- Carries a drone's flight electronics on four rubber dampers, away from rotor vibration.
- Datum: centre of the dampers' top plane. Dampers are of natural rubber, 10 mm across and 8 mm high, with M3 threads at (±84, ±44).
- Three units stick on by adhesive pads: a flight controller 76 x 48 mm, 85 g, at x 0; a regulator 32 x 50 mm, 40 g, at x 62; a receiver 26 x 44 mm, 17 g, at x -60.
- Their leads leave at both long sides and drop to a hub below, most of them within 35 mm of the middle.
- A cover overhead leaves at least 35 mm.
- Two-bladed rotors turn at about 2,850 rpm in hover.
- Needed: 2,000 a year.

All three units lie in one row, so a flat plate is enough. I cut it by laser from 1.5 mm 5052 sheet; a flat outline with six openings needs no tool.

The plate is 184 x 104 mm, which puts 8 mm of metal outside each damper's centre. Two slots, 96 x 18 mm, run beside the flight controller at y ±39. Leads come straight out of the ports and turn down through them, without reaching round the tray's edge. The slots leave 6 mm beside the controller and 4 mm at the rim.

Mass helps here: it lowers the frequency at which the tray bounces on its dampers. The tray weighs about 64 g and brings the sprung mass to some 206 g. That is too little for dampers of natural rubber. Even in soft rubber, of 1.5 MPa, each has about 12 N/mm, so the tray would bounce at some 77 Hz and be isolated only above 109 Hz. The rotors shake it at 47.5 Hz and their blades at 95 Hz, and both would be amplified. So I ask the dampers' designer for soft gel ones of the same size and thread, about 1 N/mm each: they bring the bounce down to 22 Hz, isolate above 31 Hz and sag by 0.5 mm. The tray's holes and height suit them unchanged. The damper holes are 3.4 mm, plain clearance for M3. Corners have an 8 mm radius.

The model, in FreeCAD:

```python
"""Avionics tray."""

import FreeCAD as App
import Part
from FreeCAD import Vector

CLEAR = {3: 3.4, 4: 4.5, 5: 5.5, 6: 6.6}  # clearance holes
SIDES = (1, -1)
DAMPERS = (84, 44)
TRAY_SIZE, TRAY_T = (184, 104), 1.5
TRAY_WINDOWS = [(0, s * 39, 96, 18) for s in SIDES]  # centre and size


def corners(x, y):
    return [(sx * x, sy * y) for sx in SIDES for sy in SIDES]


def make_slot(x, y, length, width, height):
    r = width / 2
    h = length / 2 - r
    a, b = Vector(x - h, y - r, 0), Vector(x + h, y - r, 0)
    c, d = Vector(x + h, y + r, 0), Vector(x - h, y + r, 0)
    wire = Part.Wire([
        Part.LineSegment(a, b).toShape(),
        Part.Arc(b, Vector(x + h + r, y, 0), c).toShape(),
        Part.LineSegment(c, d).toShape(),
        Part.Arc(d, Vector(x - h - r, y, 0), a).toShape(),
    ])
    return Part.Face(wire).extrude(Vector(0, 0, height))


def make_avionics_tray():
    length, width = TRAY_SIZE
    tray = Part.makeBox(length, width, TRAY_T, Vector(-length / 2, -width / 2, 0))
    tray = tray.makeFillet(8, [e for e in tray.Edges if e.BoundBox.ZLength > TRAY_T / 2])
    cuts = [make_slot(*window, TRAY_T) for window in TRAY_WINDOWS]
    for x, y in corners(*DAMPERS):
        cuts.append(Part.makeCylinder(CLEAR[3] / 2, TRAY_T, Vector(x, y, 0)))
    return tray.cut(cuts)


result = make_avionics_tray()
Part.show(result)
```
